Please take on the body-side half of a toy robot's right upper arm. The origin lies in its seam plane, on the shoulder's spread axis (y, backward). z is up the arm, and depth runs inward to the body.

Bosses of the shoulder covers, 5.2 mm thick in front and 8 mm behind, are its pivot; the covers leave 31.95 mm between their faces. A crank's head, 15 mm across, faces the arm 10.7 mm inboard of the axis. The arm hangs 16 degrees outward, where an upright edge of the cover, 10.5 mm inboard and 9.4 to 11.2 mm below the axis, must stop it. From there it rises 60 degrees.

The forearm's tongue turns at z -37 about an axis square to the seam. The forearm bends 65 degrees forward from straight, where its shell reaches up to z -45.6 in front and z -36.05 behind, but is notched there to a radius of 8.5 mm round the elbow's axis, beside the tongue; this half must leave it room. The tongue's face is at depth 7.5, its bore is 8.2 mm, and an O-ring of 8 x 2 mm needs a 1.5 mm gap there.

The outer half has 4.2 mm spigots, 1.2 mm high and bored 2.1 mm, at z -37 and z -12. Yearly: 100,000.

The crank's head shapes the top of this half. Everything level with the axis or above it stays within 10.3 mm of it, so the arm clears the head, at 10.7 mm, through the whole rise. Below the axis the side slopes inward to a depth of 15.3 mm. That slope stands almost upright when the arm hangs at 16 degrees, and so it meets the cover's edge flat.

I use injection-moulded ABS with 1.8 mm walls. The screws enter from this side, which faces the body and hides them. Their heads lie in wells, and sockets take the outer half's spigots.

At the elbow an 8 mm boss is the forearm's pivot and also centres the O-ring. The ring rests on a seat at depth 9, so it is squeezed from 2 to 1.5 mm and pushes the forearm outward. The ear round it begins at depth 7.8, 0.3 mm off the tongue, so that only the ring presses there.

The model, in CadQuery:

```python
"""Right upper arm inner."""

import math
import cadquery as cq

FRONT = (0, -1, 0)
BACK = (0, 1, 0)
OUT = (1, 0, 0)
WALL, PLAY = 1.8, 0.2
DRAFT = 1.0
EASE = 0.7
SUNK = 0.5
EDGE = 1.0  # radius on the armour's edges

ELBOW_Z = -37  # along the arm, from the drum's centre
RING_GAP = 1.5
RING_SEAT_D = 11.2
RELIEF = 0.3
BOSS_D, SPIGOT_D, SPIGOT = 5.2, 4.2, 1.2
WELL_BOSS_D, WELL_D, WELL_FLOOR, CLEAR_D = 8.0, 5.4, 2.6, 2.9
UPPER_ARM_SCREWS = [ELBOW_Z, -12]
DRUM_HALF, DRUM_TOP, DRUM_BOTTOM = 15.8, 9.8, -21
DRUM_INNER = [(0, DRUM_TOP), (7, 6), (10.3, 0), (15.3, -14.7), (8, -19.4), (0, DRUM_BOTTOM)]  # (depth, z)
BICEP_ROWS = [(-39, -13.2, 13.2, 15.2, 2.8), (-24, -14, 14, 15.6, 2.8), (-16, -14.2, 14.2, 14.8, 2.8), (-10, -13.6, 13.6, 12.4, 2.8)]
BICEP_END = [(-17, -22), (-8.5, -34), (0, -36), (17, -36), (17, -45), (-17, -45)]
BICEP_RIBS = (-34.4, -32, -29.6, -27.2, -24.8)
FORK_R = 8
FORK_X = 17.5
TONGUE = 7.5


def contour(outline, inset):
    """An outline's corners, moved inward by inset."""
    p = [cq.Vector(*q) for q in outline]
    hand = math.copysign(1, sum(a.cross(b).z for a, b in zip(p, p[1:] + p[:1])))
    corners = []
    for i, q in enumerate(p):
        a, b = (q - p[i - 1]).normalized(), (p[(i + 1) % len(p)] - q).normalized()
        q = q + cq.Vector(0, 0, 1).cross(a + b) * (hand * inset / (1 + a.dot(b)))
        corners.append((q.x, q.y))
    return corners


def post(base, pull, high, d, draft):
    """A round post or hole of diameter d at its base, narrowing by the draft along the pull."""
    tip = d / 2 - high * math.tan(math.radians(draft))
    return cq.Workplane(obj=cq.Solid.makeCone(d / 2, tip, high, cq.Vector(*base), cq.Vector(*pull)))


def lathed(profile, z):
    """A turned shape from (depth, radius) about the pull at height z."""
    return cq.Workplane("XY", origin=(0, 0, z)).polyline(profile).close().revolve(360, (0, 0, 0), (1, 0, 0))


def arch(row, lean):
    """One section of a lofted half shell: a superellipse that leans in from the parting by the draft."""
    z, a0, a1, depth, power = row
    middle, half, lean = (a0 + a1) / 2, (a1 - a0) / 2, min(lean * depth, 0.3 * (a1 - a0))
    turns = [k * math.pi / 200 for k in range(201)]
    rise = [abs(math.sin(t)) ** (2 / power) if 0 < k < 200 else 0 for k, t in enumerate(turns)]
    fine = [(middle + (half - lean * h) * math.copysign(abs(math.cos(t)) ** (2 / power), math.cos(t)), (depth + 0.5) * h - 0.5) for t, h in zip(turns, rise)]
    run = [0]
    for p, q in zip(fine, fine[1:]):
        run.append(run[-1] + math.dist(p, q))
    points = [fine[0]]
    for k in range(1, 12):
        s = run[-1] * k / 12
        i = sum(r <= s for r in run) - 1
        points.append([u + (v - u) * (s - run[i]) / (run[i + 1] - run[i]) for u, v in zip(fine[i], fine[i + 1])])
    points.append(fine[-1])
    ways = [cq.Vector(way * depth, -lean, 0).normalized() * (run[-1] / 12) for way in (1, -1)]
    curve = cq.Edge.makeSpline([cq.Vector(h, a, z) for a, h in points], tangents=ways, parameters=list(range(13)), scale=False)
    return cq.Wire.assembleEdges([curve, cq.Edge.makeLine(cq.Vector(-0.5, a0, z), cq.Vector(-0.5, a1, z))])


def evened(rows, count=14):
    """Rows at even steps, on curves that pass through the given ones and never overshoot them."""
    steps = [math.hypot(b[0] - a[0], max(abs(v - u) for u, v in zip(a[1:4], b[1:4]))) for a, b in zip(rows, rows[1:])]
    rates = [[(v - u) / h for u, v in zip(a, b)] for a, b, h in zip(rows, rows[1:], steps)]
    slopes = [rates[0], *([2 * p * q / (p + q) if p * q > 0 else 0 for p, q in zip(a, b)] for a, b in zip(rates, rates[1:])), rates[-1]]
    out = []
    for i in range(count):
        s, k = i * sum(steps) / (count - 1), 0
        while k < len(steps) - 1 and s > steps[k]:
            s, k = s - steps[k], k + 1
        t, h = s / steps[k], steps[k]
        out.append([(1 + 2 * t) * (1 - t) ** 2 * a + t * (1 - t) ** 2 * h * p + t * t * (3 - 2 * t) * b + t * t * (t - 1) * h * q for a, b, p, q in zip(rows[k], rows[k + 1], slopes[k], slopes[k + 1])])
    return out


def lofted(rows, inset=0.0):
    """A smooth half body through rows that rise along z, its skin moved in by inset."""
    rows, wires = evened(rows), []
    for k, (z, a0, a1, depth, power) in enumerate(rows):
        a, b = rows[max(k - 1, 0)], rows[min(k + 1, len(rows) - 1)]
        growth = [way * (b[i] - a[i]) / (b[0] - a[0]) for i, way in ((1, -1), (2, 1), (3, 1))]
        mean = sum(growth) / 3
        lift = inset * mean / math.hypot(1, mean)
        shift = [inset * math.hypot(1, g) - lift * g for g in growth]
        lean = math.tan(math.radians(1.5 * DRAFT)) * min(math.hypot(1, max(map(abs, growth[:2]))), 4)
        wires.append(arch((z + lift, a0 + shift[0], a1 - shift[1], depth - shift[2], power), lean))
    return cq.Workplane(obj=cq.Solid.makeLoft(wires))


def boss_d(d, depth):
    """A drafted boss's diameter so far from its tip."""
    return d + 2 * depth * math.tan(math.radians(EASE))


def drum_block(inset):
    """The drum's faceted block, from behind the parting plane, with its faces moved in by inset."""
    lean = math.tan(math.radians(DRAFT))
    profile = [(-5, DRUM_TOP + 5 * lean), *DRUM_INNER, (-5, DRUM_BOTTOM - 5 * lean)]
    low, high = DRUM_HALF + 5 * lean, DRUM_HALF - 25 * lean
    sides = [(-5, -low), (25, -high), (25, high), (-5, low)]
    return (
        cq.Workplane("XZ").polyline(contour(profile, inset)).close().extrude(30, both=True)
        .intersect(cq.Workplane("XY").polyline(contour(sides, inset)).close().extrude(40, both=True))
        .solids()
    )


# the drum's armour, with rounded edges
core = drum_block(EDGE)
drum = cq.Workplane(obj=core.val().shell([], EDGE, 1e-6)).union(core)

ribs = (
    cq.Workplane("YZ", origin=(-0.3, 0, 0))
    .pushPoints([(10.5, z + 0.5) for z in BICEP_RIBS])
    .rect(11, 1)
    .extrude(70.3)
    .intersect(lofted(BICEP_ROWS, -SUNK))
)

end = (
    cq.Workplane("YZ", origin=(-1, 0, 0))
    .polyline(BICEP_END).close()
    .workplane(offset=26)
    .polyline(contour(BICEP_END, -26 * math.tan(math.radians(DRAFT)))).close()
    .loft(ruled=True)
)

flat = (
    cq.Workplane("YZ", origin=(0.5, 0, 0))
    .moveTo(-11.5, -24.8)
    .rect(9, 4.4)
    .extrude(69.5)
    .cut(lofted(BICEP_ROWS, 0.4))
)

cheek = TONGUE + RELIEF
ear = (
    lathed([(cheek, 0), (cheek, FORK_R), (FORK_X, FORK_R - 0.3), (FORK_X, 5.6), (FORK_X - SUNK, 5.4), (FORK_X - SUNK, 4.6), (FORK_X, 4.4), (FORK_X, 0)], ELBOW_Z)
    .edges(">X").edges(cq.selectors.RadiusNthSelector(-1))
    .fillet(0.8)
)

room = (
    lofted(BICEP_ROWS, WALL)
    .cut(end)
    .union(drum_block(WALL))
    .union(post((-1, 0, ELBOW_Z), OUT, FORK_X - WALL + 0.8, 2 * (FORK_R - 1.1), DRAFT))
    .cut(post((-2, 0, UPPER_ARM_SCREWS[1]), OUT, 52, WELL_BOSS_D, -EASE))
)
behind = cq.Workplane("YZ").rect(800, 800).extrude(-80)

arm = (
    lofted(BICEP_ROWS)
    .union(ribs)
    .union(drum)
    .cut(end)
    .cut(flat)
    .union(ear)
    .cut(room)
    .cut(behind)
    .union(post((0, 0, ELBOW_Z), OUT, FORK_X - 1, boss_d(WELL_BOSS_D, 2), -EASE))
)

# the shoulder covers' bosses are its pivot
arm = arm.cut(post((0, 2, 0), FRONT, 52, BOSS_D + 2 * PLAY, -EASE))
arm = arm.cut(post((0, -2, 0), BACK, 52, WELL_BOSS_D + PLAY, -EASE))

ring_seat = TONGUE + RING_GAP
arm = arm.union(post((ring_seat, 0, ELBOW_Z), OUT, FORK_X - 1 - ring_seat, RING_SEAT_D, -EASE))

# Socket for the other half's spigot, clearance hole, and the well that the screw's head lies in.
socket, clear = SPIGOT_D / 2 + 0.1, CLEAR_D / 2
steps = [(-1, 0), (-1, socket), (SPIGOT + 0.1, socket), (SPIGOT + 0.1, clear), (WELL_FLOOR, clear), (WELL_FLOOR, WELL_D / 2), (45 + WELL_FLOOR, boss_d(WELL_D, 45) / 2), (45 + WELL_FLOOR, 0)]
for z in UPPER_ARM_SCREWS:
    arm = arm.cut(lathed(steps, z))

result = arm
```
